Where each arm leaves a drone's plastic shell, the gap round it has to be closed against spray and dust.

- The arm is a 40 mm round tube.
- The hole in the shell is 46 mm across, on the tube's axis. The shell splits into upper and lower halves through the middle of this hole.
- The shell's wall is 2.2 mm thick. From the split it leans inward, 3 degrees going up and 5 degrees going down.
- The piece slides along the tube before the shell is closed round it, and must then stay put without glue.
- It stays outdoors in sun and diluted crop spray.
- 1,800 a year, six per aircraft.

EPDM stands sun and water-based spray, and it stretches over the tube. Moulding gives the groove that locks the collar to the shell.

The bore is 39.3 mm, so it grips the 40 mm tube with 0.35 mm of squeeze a side. A 46 mm neck sits in the shell's hole. The groove is 4.6 mm wide although the wall is only 2.2 mm. Over the hole's 23 mm radius the lower wall leans in by 2.0 mm, so wall and lean together take 4.2 mm.

Outside, a 56 mm flange covers the hole's edge by 5 mm and rounds down toward the tube. Inside, a 50 mm lip overlaps the hole's edge by 2 mm. Because the shell closes in halves round the neck, the lip never has to be forced through the hole.

CAD program (CadQuery, mm):

```python
"""Arm collar."""

import cadquery as cq

TUBE_D = 40
COLLAR_NECK, COLLAR_D, COLLAR_LIP, COLLAR_OUT, COLLAR_GROOVE, COLLAR_IN = 46, 56, 50, 5, 4.6, 2

bore, neck, lip = TUBE_D / 2 - 0.35, COLLAR_NECK / 2, COLLAR_LIP / 2
collar = (
    cq.Workplane("XZ")
    .moveTo(0, COLLAR_D / 2)
    .lineTo(0, neck)
    .lineTo(-COLLAR_GROOVE, neck)
    .lineTo(-COLLAR_GROOVE, lip)
    .lineTo(-COLLAR_GROOVE - COLLAR_IN, lip - 0.5)
    .lineTo(-COLLAR_GROOVE - COLLAR_IN, bore)
    .lineTo(COLLAR_OUT, bore)
    .lineTo(COLLAR_OUT, neck)
    .radiusArc((0, COLLAR_D / 2), -COLLAR_OUT - 0.1)
    .close()
    .revolve(360, (0, 0), (1, 0))
)

result = collar
```
